A service opening in a gantry leg's cover lets a fitter reach the drive motor, its clamp screws and the gear mesh.

- Close an opening 260 wide and 380 high, with 20 mm corner radii, in a flat upright wall of 2 mm steel.
- The flat wall goes on for at least 35 beyond the opening on every side.
- Keep out cutting dust, sparks and stray laser light; water-tightness is not needed.
- It must come off with one hand tool, from outside, a few times a year, and go back on without access to the wall's inner side.
- The leg accelerates at 3.3 m/s², so it must not rattle.
- 80 a year.

A hinged door would need a latch and a seal for something opened a few times a year. A flat sheet that laps the opening is enough: 298 × 418 in 2 mm DC01, laser-cut, with 8 mm corners so that it does not scratch hands.

It laps the wall by 19 mm all round. Light or sparks would have to turn twice through a closed metal joint to get in.

Four M5 button screws hold it, through 5.5 mm holes at ±141 and ±180 from the middle. They sit 11 mm outside the opening, which leaves room for captive nuts in the wall, so nobody has to reach behind. With a screw near each corner the thin sheet is drawn flat and cannot rattle.

CAD program (CadQuery, mm):

```python
"""Leg hatch."""

import cadquery as cq

CLEAR = {3: 3.4, 4: 4.5, 5: 5.5, 6: 6.6, 8: 9, 10: 11, 12: 13.5, 16: 17.5}

LEG_HATCH = (260, 380)
HATCH_LAP = 19
SHEET = 2

opening = LEG_HATCH

result = (
    cq.Workplane("XY")
    .rect(opening[0] + 2 * HATCH_LAP, opening[1] + 2 * HATCH_LAP)
    .extrude(SHEET)
    .edges("|Z")
    .fillet(8)
    .faces(">Z")
    .workplane(origin=(0, 0, SHEET))
    .rarray(opening[0] + 2 * 11, opening[1] - 2 * 10, 2, 2)
    .hole(CLEAR[5])
)
```
